A cable 2.7 mm thick is laid sideways into a camera's neck post, and this piece shuts the post and keeps a tug on the cable from reaching its plug. The post is 9 × 15 mm with round ends; from its axis, with heights from the table, its +x half is missing from 129 to 143, a groove 3.2 mm wide at y 4.5, with its floor at x −1.6, runs on down through a 2 mm disc (116 to 118), where it opens into a window, and that window, x 4.6 to 8.6 and y ±6.3, must be filled as well. Holes for 2.2 mm screws end at x 2.5, y −2.5, at heights 133 and 139.5, the head's floor swings past at 119 to 121 with its slot's edge at x 5.7, and 60,000 are needed a year.

The piece carries little load, so a 1.3 mm ABS wall that completes the post's outline is enough. It stays at x 4.5, clear of the slot's edge. Under the two screws the wall thickens to 2 mm pads that meet the post's bosses.

A tongue 3 mm wide, and 2.89 mm at its tip, fills the groove with 0.1 to 0.16 mm of play a side. At the groove's top it leaves 2.6 mm for the 2.7 mm cable and so pinches it there, which saves a separate clamp; how hard a tug it holds is to be tested. The tongue ends in a flat foot that fills the disc's window with 0.1 mm of play all round.

Wall, tongue and foot all draw in one direction, so a plain two-plate mould makes the piece. Without draft the tongue and the shell's ends would drag in the mould, and 0.5° is the least they need. They have 0.7°, like the foot, which takes off 0.06 mm at most. Both narrow toward the post, because the half of the mould that cores the shell forms them too. The cover goes on from the side and then drops its foot into the window. Its shell ends at least 0.2 mm above the post's step, so that the step doesn't hold it up.

The model, in CadQuery:

```python
"""Neck cover. Shuts the post once the harness lies in it. Its tongue grips the harness, and its foot fills the plug's window."""

import math
import cadquery as cq

WALL = 2
DRAFT = 0.7
PLAY = 0.1  # on each side of a piece that is shut in
CLEAR_D = 2.5
BOSS_D = 4.4
NECK_Z = 118
POST_WIDTH, POST_DEPTH, POST_WALL, POST_TOP = 9, 15, 1.3, 143
POST_FOOT = 129
POST_SCREWS = (133, 139.5)
POST_SCREW_Y = -2.5
HARNESS_HOLE_D = 3.2
HARNESS_Y = 4.5
HARNESS_GRIP = 2.6
PLUG_WINDOW_X, PLUG_WINDOW_Y = (4.6, 8.6), 6.3  # passes the harness's 8-way PicoBlade plug, 11.8 x 3.2


def tan(angle):
    return math.tan(math.radians(angle))


def block(x, y, z):
    """A box between limits. It has these sizes at the first limit of x, and narrows from there by the draft."""
    plane = cq.Plane(origin=(x[0], sum(y) / 2, sum(z) / 2), xDir=(0, 1, 0), normal=(x[1] - x[0], 0, 0))
    return cq.Workplane(plane).rect(y[1] - y[0], z[1] - z[0]).extrude(abs(x[1] - x[0]), taper=DRAFT)


def boss(at, way, length, d=BOSS_D):
    """A drafted boss with its end at `at` and its root along `way`."""
    return cq.Solid.makeCone(d / 2, d / 2 + length * tan(DRAFT), length, cq.Vector(*at), cq.Vector(*way))


def post(z, wall=0.0):
    """The neck post, or the room in it."""
    return (
        cq.Workplane("XY", origin=(0, 0, z[0]))
        .slot2D(POST_DEPTH - 2 * wall, POST_WIDTH - 2 * wall, 90)
        .extrude(z[1] - z[0])
    )


(near, far), floor = PLUG_WINDOW_X, NECK_Z - WALL
side = (HARNESS_Y - HARNESS_HOLE_D / 2 + PLAY, HARNESS_Y + HARNESS_HOLE_D / 2 - PLAY)

# the shell's ends and the tongue narrow toward the post, for the mould's core
cover = block((POST_WIDTH / 2 + PLAY, 0), (-POST_DEPTH, POST_DEPTH), (POST_FOOT + 2 * PLAY, POST_TOP)).intersect(
    post((NECK_Z, POST_TOP + 1))
)
room = post((NECK_Z - 1, POST_TOP + 1), POST_WALL)
for z in POST_SCREWS:
    room = room.cut(boss((POST_WIDTH / 2 - WALL, POST_SCREW_Y, z), (1, 0, 0), WALL))
cover = cover.cut(room)

tongue = block((near + 1, HARNESS_GRIP - HARNESS_HOLE_D / 2), side, (floor, POST_FOOT + 1.5))
root = (
    cq.Workplane("XZ")
    .polyline(
        [
            (0, floor - 1),
            (near + PLAY, floor - 1),
            (near + PLAY, NECK_Z - PLAY),
            (0, NECK_Z - PLAY + (near + PLAY) * tan(DRAFT)),
        ]
    )
    .close()
    .extrude(-POST_DEPTH)
)
cover = cover.union(tongue.intersect(post((floor, POST_TOP)).union(root)))
cover = cover.union(
    block((near + PLAY, far - PLAY), (PLAY - PLUG_WINDOW_Y, PLUG_WINDOW_Y - PLAY), (floor, NECK_Z - PLAY))
)

screws = (
    cq.Workplane("YZ", origin=(1, 0, 0))
    .pushPoints([(POST_SCREW_Y, z) for z in POST_SCREWS])
    .circle(CLEAR_D / 2)
    .extrude(5)
)
result = cover.cut(screws)
```
